Close the top of a toy's drive gearbox and carry its loudspeaker. From the upright output shaft's axis and the floor, the box below is 24 mm wide with 1.6 mm walls, runs from y −11.5 to 62.7 and ends at z 44.25, with 5.5 mm screw bosses at (±17, 32). The shaft's 2 mm upper end reaches z 46.6 above a gear hub that ends at z 39.2, and two fixed 2 mm gear pins at y 10.95 and 20.95 reach z 47.2. The gear on the first pin must not rise above z 39.6; the one on the second ends at z 42.4. The motor lies along y at z 44.25 from y 35.95, 25 mm long and 15.1 mm over its flats, with a 6.15 mm round nose in front, a 10 mm one behind and solder tags on top 23 mm from its front. The speaker's 15 mm magnet sits at y 14, underside z 53. The start button lands on the front end, z 49.2, with 100 N; 100,000 a year.

The output shaft needs its upper bearing close to its gear, so a post hangs from the roof to z 39.6, only 0.4 mm above the gear's hub, with a plain 2.1 mm bore. PA6 serves as the bearing. Two shorter posts steady the gear pins' upper ends, and a small rib holds the first gear down.

Tooth forces push that bearing sideways. Three tongues therefore enter the base inside its front and side walls and keep the lid from shifting.

The roof is 1.6 mm thick with its top at z 49.2. The button lands near the front wall, which takes the palm down into the base. Behind, the lid rises in a hump over the motor, with a slot for its tags.

The speaker's magnet is pushed into a cup with 0.08 mm of interference, so it needs no screws. But PA6 swells by about 0.6% as it takes up water from the air, which widens the 14.92 mm bore by 0.09 mm: the press fit alone loses its grip, and the speaker works loose and buzzes. A thin ring of elastic glue on the cup's ledge, under the magnet's edge, therefore holds it for good; the press fit keeps it in place while the glue sets. The lid is moulded with its parting line at the motor's axis.

The model, in CadQuery:

```python
"""Gearbox lid."""

import math
import cadquery as cq

CENTRE = [(0, 0)]
THIN = 1.6
RIB = 1.2
DRAFT = 1
LEAD_IN = 0.3
CLEAR_D = 2.9
EAR_D, SPIGOT, SPIGOT_D = 8.4, 1, 5.8  # each boss enters a socket in the piece that it carries
RUN_D = 2.1
TURRET_Y = 35
MODULE = 0.5
PINION_N = 10
MIDDLE_N = 30
MIDDLE_PINION_N = 12
OUTPUT_N = 32
CROWN_DISC = 1.2
CROWN_MOUNT = 3.25
MIDDLE_Y = MODULE * (OUTPUT_N + MIDDLE_PINION_N) / 2 - 0.05  # the tooth forces part this pair by their play
CROWN_Y = MIDDLE_Y + MODULE * (MIDDLE_N + PINION_N) / 2
OUTPUT_Z, OUTPUT_HUB, MIDDLE_Z, CROWN_GEAR_Z = 33.2, 6, 33, 36.3
MIDDLE_PINION_L, MIDDLE_FACE, CROWN_PINION_L = 3.8, 2.5, 3.5
MOTOR_FLATS = 15.1
MOTOR_L = 25
MOTOR_NOSE_D = 6.15
MOTOR_TAIL_D = 10
MOTOR_TAG_X = 4
MOTOR_TAG_Z = -23
MOTOR_Y = CROWN_Y + 15
SPLIT_Z = CROWN_GEAR_Z + CROWN_PINION_L + CROWN_DISC + CROWN_MOUNT
BOX_W, BOX_Y, LID_Z = 24, (-11.5, MOTOR_Y + MOTOR_L + 1.75), 49.2
LID_SCREWS = [(-17, 32), (17, 32)]
SPEAKER_Y = 49
SPEAKER_Z = 58
MAGNET_D = 15
SPEAKER_H = 5


def lean(height, draft=DRAFT):
    return abs(height) * math.tan(math.radians(draft))


def post(d, root, tip, places=CENTRE, draft=DRAFT):
    """Round posts or bores, d across at the tip and wider toward the root."""
    height = abs(tip - root)
    start, way = cq.Vector(0, 0, root), cq.Vector(0, 0, math.copysign(1, tip - root))
    if draft:
        solid = cq.Solid.makeCone(d / 2 + lean(height, draft), d / 2, height, start, way)
    else:
        solid = cq.Solid.makeCylinder(d / 2, height, start, way)
    return cq.Workplane("XY").pushPoints(places).eachpoint(lambda loc: solid.moved(loc))


def bore(d, mouth, end, places=CENTRE, chamfer=LEAD_IN):
    """Cored holes, d across at the end, with a lead-in at the mouth."""
    lead_in = post(d, mouth, mouth + math.copysign(chamfer, end - mouth), places, 45)
    return post(d, mouth, end, places, 0).union(lead_in)


def box_prism(y0, y1, top, inset=0.0):
    """A rounded box from the split up to its top, narrower there."""
    outline = (
        cq.Sketch()
        .rect(BOX_W - 2 * inset, y1 - y0 - 2 * inset)
        .vertices()
        .fillet(2 - inset)
    )
    return (
        cq.Workplane("XY", origin=(0, (y0 + y1) / 2, SPLIT_Z))
        .placeSketch(outline)
        .extrude(top - SPLIT_Z, taper=DRAFT)
    )


def motor_seat(d, y):
    return cq.Workplane("XZ", origin=(0, y, SPLIT_Z)).circle(d / 2).extrude(2, both=True)


roof, hump = LID_Z - THIN, SPLIT_Z + MOTOR_FLATS / 2 + 0.1

ears = (
    cq.Workplane("XY", origin=(0, LID_SCREWS[1][1], SPLIT_Z))
    .rect(2 * LID_SCREWS[1][0], EAR_D - 1)
    .extrude(THIN, taper=DRAFT)
)
tag_slot = (
    cq.Workplane("XY", origin=(0, MOTOR_Y - MOTOR_TAG_Z, hump))
    .rect(2 * MOTOR_TAG_X + 3, 3)
    .extrude(THIN)
    .edges("|Z")
    .fillet(0.5)
)
lid = (
    box_prism(BOX_Y[0], MOTOR_Y + 5, LID_Z)
    .union(box_prism(MOTOR_Y - THIN - 0.15, BOX_Y[1], hump + THIN))
    .union(ears)
    .union(post(EAR_D - 0.8, SPLIT_Z - SPIGOT, SPLIT_Z + THIN, LID_SCREWS, 0))
    .cut(box_prism(BOX_Y[0], MOTOR_Y, roof, THIN))
    .cut(box_prism(MOTOR_Y - THIN - 0.15, BOX_Y[1], hump, THIN))
    .cut(post(SPIGOT_D, SPLIT_Z - SPIGOT, SPLIT_Z, LID_SCREWS, 12))
    .cut(post(CLEAR_D, SPLIT_Z, SPLIT_Z + THIN, LID_SCREWS, 0))
    .cut(motor_seat(MOTOR_NOSE_D + 0.1, MOTOR_Y - 1))
    .cut(motor_seat(MOTOR_TAIL_D + 0.1, MOTOR_Y + MOTOR_L + 1))
    .cut(tag_slot)
)

# Bearing of the upright shaft, close above its gear, and seats of the gears' pins
for y, tip in ((0, OUTPUT_Z + OUTPUT_HUB + 0.4), (MIDDLE_Y, SPLIT_Z - 1.6), (CROWN_Y, SPLIT_Z - 1.6)):
    lid = lid.union(post(4.6, roof, tip, [(0, y)])).cut(bore(RUN_D, tip, roof, [(0, y)]))

# Three tongues enter the base, and keep that bearing in its place
for turn, wall in ((0, BOX_W / 2 - THIN), (180, BOX_W / 2 - THIN), (-90, -BOX_Y[0] - THIN)):
    stem = cq.Workplane("XY", origin=(wall - 0.7, 0, SPLIT_Z)).rect(2.2, RIB).extrude(roof - SPLIT_Z)
    tongue = cq.Workplane("XY", origin=(wall - 0.925, 0, SPLIT_Z)).rect(1.75, RIB).extrude(-1.6, taper=4)
    lid = lid.union(stem.union(tongue).rotate((0, 0, 0), (0, 0, 1), turn))

# Cup for the speaker's magnet, which is glued to its ledge: PA6 swells, and the press fit holds only until the glue has set
cup, seat = [(0, SPEAKER_Y - TURRET_Y)], SPEAKER_Z - SPEAKER_H
lid = (
    lid.union(post(MAGNET_D + 2.4, LID_Z, seat + 2, cup))
    .cut(bore(MAGNET_D - 0.08, seat + 2, seat, cup))
    .cut(post(MAGNET_D - 1.4, seat, LID_Z, cup))
)

# keeps the middle gear down
keeper = (
    cq.Workplane("XY", origin=(0, MIDDLE_Y - 5.9, roof))
    .rect(3, 1.4)
    .extrude(MIDDLE_Z + MIDDLE_PINION_L + MIDDLE_FACE + 0.3 - roof, taper=DRAFT)
)
result = lid.union(keeper)
```
